- Outer half of a walking robot's left shin, 50 a year, indoors.
- Datum: the knee axis and the split face; places are (down, back).
- Inner half: M4 x 16 screws, 8 mm grip, at (54, -22), (58, 27), (184, -16), (250, -8), (335, -8).
- Knee: bush 18 mm outside, 12 mm long; the thigh's cheek is 21.1 mm out, behind a 1 mm washer.
- Knee rod: 12 mm wide, centred on the split. It pulls 13.5 kN on a 12 x 32 mm pin, 34 mm from the knee axis, 39° forward of straight up.
- Ankle crank: centre (112, 8), sweeps 35 mm radius, reaches 15 mm out. Its rod runs to the heel, 4 to 12 mm out, with 0.5 mm of end play each way. The rod's lower eye has a 9 mm radius. The pin in it stands 26 mm from the ankle axis, swings 40° up and down from straight back, and has a head 13 mm wide that reaches 15 mm out.
- Ankle: axis (400, 0), 12 x 32 mm sleeve, foot 22 mm wide between 1 mm washers, M5 x 40 bolt from the inner side; 3.5 kN.

The rod's pull governs the top. Half of 13.5 kN comes to this side, on 9 mm of pin, of which the pin's chamfer and the hole's lead-in can take 3 mm: 6,750 / (12 x 6) = 94 MPa. 7075 bears that, so the lever is milled in one with the shin, with 5 mm of metal round the pin.

Hub and lever are flattened 20 mm out, which leaves the washer 0.1 mm of play at the thigh. A slot 7 mm deep lets the knee rod swing.

I mill the split face first, because everything inside is measured from it. A round pocket of 40 mm radius and 18 mm depth clears the ankle crank. Below it a 14 mm pocket clears the rod by 2 mm, or 1.5 mm at the end of its play, and leaves 4 mm of skin at the crown, thinner toward the corners.

At the ankle the rod's play lets it reach 12.5 mm out, but the cheek stands 12.1 mm out. So the pocket for the pin's head, 15.5 mm deep, takes in the rod's eye too, which sweeps from 10.9 to 35 mm back: it runs from (360, 10.5) to (440, 36), and into the 14 mm pocket. One for the head alone, from (366, 12) to (440, 34), would leave a 2 mm rib between the two. The rod's shank would meet the rib, and its eye the cheek at both sides, by 0.4 mm. The larger pocket leaves 4.5 mm of metal behind the sleeve. The rim of the 22 mm washer hangs 0.5 mm over its edge, which is harmless.

At the ankle the sleeve sits 3.9 mm deep and bears on 2.9 mm, between its own chamfer and the bore's. The rod pulls 8 mm out from the middle, and the sleeve's seats lie 14 mm out on either side, so I take (14 + 8) / 28 of the 3.5 kN on this side: 2,750 / (12 x 2.9) = 79 MPa, which 7075 bears too. The M5 bolt threads into this half, so the outside has no screw heads.

The model, in CadQuery:

```python
"""Left shin outer."""

import math
import cadquery as cq

SHIN = 400
LEAD = 0.5
DOWN = cq.Plane((0, 0, 0), xDir=(0, 0, -1), normal=(1, 0, 0))  # rows: down, front to back, inner to outer
SCREW_BOSS, HALF_THREAD = 5.5, 11
KNEE_CRANK, KNEE_LEVER_ANGLE = 34, 39  # the lever stands this far forward of the shin's line
KNEE_BUSH = (16, 18, 12)
WASHER_ROOM = 1.1  # a thrust washer and its end play
ROD_PIN = (12, 32)
SHIN_HALF, SHIN_HUB, LEVER_EYE, ROD_SLOT = 20, 19, 11, 7
ANKLE_DRIVE_AT = (112, 8)  # down, back
SHIN_ROWS = [(-44, -42, 24, -23, 23, 6, 0), (0, -36, 26, -23, 23, 6, 0), (40, -28, 27, -22, 23, 5, 0), (78, -35, 46, -19, 24, 5, 0),
             (112, -39, 55, -17, 24, 5, 0), (152, -32, 50, -15, 22, 5, 0), (200, -20, 44, -12, 19, 5, 0), (280, -14, 41, -11, 18, 5, 0),
             (345, -15, 41, -15, 20, 5, 0), (385, -17, 41, -20, 22, 5, 0), (418, -17, 41, -20, 22, 5, 0)]
SHIN_END, SHIN_STEP = 22, 8
SHIN_POCKET = [(135, -27), (200, -13), (280, -8), (364, -8), (364, 35), (280, 35), (200, 38), (135, 45)]
SHIN_NECK_POCKET = [(28, 8), (46, -13), (68, -13), (68, 19), (28, 19)]
SHIN_POCKET_DEEP, SHIN_NECK_DEEP, CRANK_POCKET, PIN_HEAD_ROOM = 14, 18, 40, 15.5
ANKLE_GAP = [(358, -9), (370, -9), (370, -50), (450, -50), (450, 80), (378, 80), (378, 36), (358, 36)]
ANKLE_PIN_POCKET = [(360, 10.5), (440, 10.5), (440, 36), (360, 36)]  # clears the rod's eye too, and runs into the shin's pocket
SHIN_SCREWS = [(54, -22), (58, 27), (184, -16), (250, -8), (335, -8)]
ANKLE_SLEEVE = (12, 5.5, 32)
RISER_HALF = 11
SPANS = 20


def section(x, y0, y1, z1, n, mid):
    """The outline across X at x, above mid: y0 to y1 wide at height mid, up to z1. n: 2 an ellipse, 3 full, 6 nearly square."""
    y, half, high = (y0 + y1) / 2, (y1 - y0) / 2, z1 - mid
    turns = [k * math.pi / 400 for k in range(401)]
    rise = [abs(math.sin(t)) ** (2 / n) if 0 < k < 400 else 0 for k, t in enumerate(turns)]
    fine = [cq.Vector(x, y + half * math.copysign(abs(math.cos(t)) ** (2 / n), math.cos(t)), mid + high * r) for t, r in zip(turns, rise)]
    run = [0]
    for a, b in zip(fine, fine[1:]):
        run.append(run[-1] + (b - a).Length)
    points, i = [fine[0]], 0
    for k in range(1, SPANS):
        s = run[-1] * k / SPANS
        while run[i + 1] <= s:
            i += 1
        points.append(fine[i] + (fine[i + 1] - fine[i]) * ((s - run[i]) / (run[i + 1] - run[i])))
    points.append(fine[-1])
    ways = [cq.Vector(0, 0, way * run[-1] / SPANS) for way in (1, -1)]
    arch = cq.Edge.makeSpline(points, tangents=ways, parameters=list(range(SPANS + 1)), scale=False)
    return cq.Wire.assembleEdges([arch, cq.Edge.makeLine(cq.Vector(x, y0, mid), cq.Vector(x, y1, mid))])


def rounded(row, depth):
    """Rows that close an end over depth with a barrel about "z"."""
    x, y0, y1, z0, z1, n, mid = row
    y, out = (y0 + y1) / 2, []
    for f in (0.12, 0.2, 0.3, 0.4, 0.5, 0.6, 0.7, 0.8, 0.87, 0.93, 0.97, 0.99, 1):
        fz = 1 - (1 - f) ** 4 * 0.8
        out.append((x + depth * (1 - math.sqrt(1 - f * f)), y + (y0 - y) * f, y + (y1 - y) * f,
                    mid + (z0 - mid) * fz, mid + (z1 - mid) * fz, n, mid))
    return out


def even(rows, step):
    """Rows at even steps, on curves that pass through the given ones and never overshoot them."""
    steps = [math.hypot(b[0] - a[0], max(abs(v - u) for u, v in zip(a[1:5], b[1:5]))) for a, b in zip(rows, rows[1:])]
    rates = [[(v - u) / h for u, v in zip(a, b)] for a, b, h in zip(rows, rows[1:], steps)]
    slopes = [rates[0], *([2 * p * q / (p + q) if p * q > 0 else 0 for p, q in zip(a, b)] for a, b in zip(rates, rates[1:])), rates[-1]]
    out, count = [], max(round(sum(steps) / step), 20)
    for i in range(count):
        s, k = i * sum(steps) / (count - 1), 0
        while k < len(steps) - 1 and s > steps[k]:
            s, k = s - steps[k], k + 1
        t, h = s / steps[k], steps[k]
        out.append([(1 + 2 * t) * (1 - t) ** 2 * a + t * (1 - t) ** 2 * h * p + t * t * (3 - 2 * t) * b + t * t * (t - 1) * h * q
                    for a, b, p, q in zip(rows[k], rows[k + 1], slopes[k], slopes[k + 1])])
    return out


def body(rows, end, step):
    """A smooth solid along the X of DOWN, through rows (x, y0, y1, z0, z1, n, mid), of what lies above mid."""
    rows = rows[:-1] + rounded(rows[-1], -end)[::-1]
    wires = [section(x, y0, y1, z1, n, mid).moved(DOWN.location) for x, y0, y1, z0, z1, n, mid in even(rows, step)]
    return cq.Workplane(obj=cq.Solid.makeLoft(wires))


def polar(r, angle, centre=(0, 0)):
    return centre[0] + r * math.cos(math.radians(angle)), centre[1] + r * math.sin(math.radians(angle))


def tangents(a, ra, b, rb):
    """The four points where the outer tangents touch two circles."""
    heading = math.degrees(math.atan2(b[1] - a[1], b[0] - a[0]))
    spread = math.degrees(math.acos((ra - rb) / math.dist(a, b)))
    return [polar(ra, heading - spread, a), polar(rb, heading - spread, b), polar(rb, heading + spread, b), polar(ra, heading + spread, a)]


def pocket(points, radius, depth, bosses=()):
    """A pocket from the split face: a polygon with bosses (of SCREW_BOSS radius) left standing, its corners rounded."""
    sketch = cq.Sketch().polygon([*points, points[0]])
    if bosses:
        sketch = sketch.push(bosses).circle(SCREW_BOSS, mode="s").reset().clean()
    sketch = sketch.reset().vertices().fillet(radius).reset()
    return cq.Workplane(DOWN).placeSketch(sketch).extrude(depth)


def bore(top, d, depth, at=(0, 0), lead=LEAD):
    """A seat that goes outward from the height top, with its lead-in."""
    return (
        cq.Workplane("XY", origin=(top, at[1], -at[0]))
        .polyline([(0, 0), (0, d / 2 + lead), (lead, d / 2), (depth, d / 2), (depth, 0)])
        .close()
        .revolve(360, (0, 0, 0), (1, 0, 0))
    )


def rounds(points, d, depth):
    """Holes from the split face."""
    return cq.Workplane(DOWN).pushPoints(points).circle(d / 2).extrude(depth)


KNEE_LEVER = polar(KNEE_CRANK, 180 + KNEE_LEVER_ANGLE)  # down, back

cheek = RISER_HALF + WASHER_ROOM
head = tangents((0, 0), SHIN_HUB, KNEE_LEVER, LEVER_EYE)

# the knee's hub and lever are cut to shape
round_the_head = (
    cq.Workplane(DOWN)
    .moveTo(-60, -60)
    .lineTo(44, -60)
    .lineTo(44, -30)
    .lineTo(14, -20)
    .lineTo(*head[3])
    .lineTo(*head[2])
    .threePointArc(polar(LEVER_EYE, 180 + KNEE_LEVER_ANGLE, KNEE_LEVER), head[1])
    .lineTo(*head[0])
    .threePointArc(polar(SHIN_HUB, 120), (0, SHIN_HUB))
    .lineTo(44, 32)
    .lineTo(44, 60)
    .lineTo(-60, 60)
    .close()
    .extrude(40)
    .edges(cq.selectors.NearestToPointSelector((20, head[3][1], -head[3][0])))
    .fillet(6)
)

result = (
    body(SHIN_ROWS, SHIN_END, SHIN_STEP)
    .cut(round_the_head)
    .cut(cq.Workplane(DOWN).workplane(offset=SHIN_HALF).rect(160, 160).extrude(40 - SHIN_HALF))
    .cut(pocket([(-60, -60), (42, -60), (42, -8), (24, 10), (24, 60), (-60, 60)], 6, ROD_SLOT))
    .cut(bore(ROD_SLOT, KNEE_BUSH[1], SHIN_HALF - ROD_SLOT))
    .cut(bore(ROD_SLOT, ROD_PIN[0], ROD_PIN[1] / 2 - ROD_SLOT + 0.2, KNEE_LEVER))
    .cut(pocket(SHIN_NECK_POCKET, 4, SHIN_NECK_DEEP))
    .cut(pocket(SHIN_POCKET, 4, SHIN_POCKET_DEEP, SHIN_SCREWS))
    .cut(pocket(ANKLE_GAP, 4, cheek))
    .cut(bore(cheek, ANKLE_SLEEVE[0], ANKLE_SLEEVE[2] / 2 - cheek, (SHIN, 0)))
    .cut(rounds(SHIN_SCREWS, 4, HALF_THREAD))
    .cut(rounds([ANKLE_DRIVE_AT], 2 * CRANK_POCKET, SHIN_NECK_DEEP))
    .cut(pocket(ANKLE_PIN_POCKET, 5, PIN_HEAD_ROOM))
    .cut(rounds([(SHIN, 0)], 5, 40))
)
```
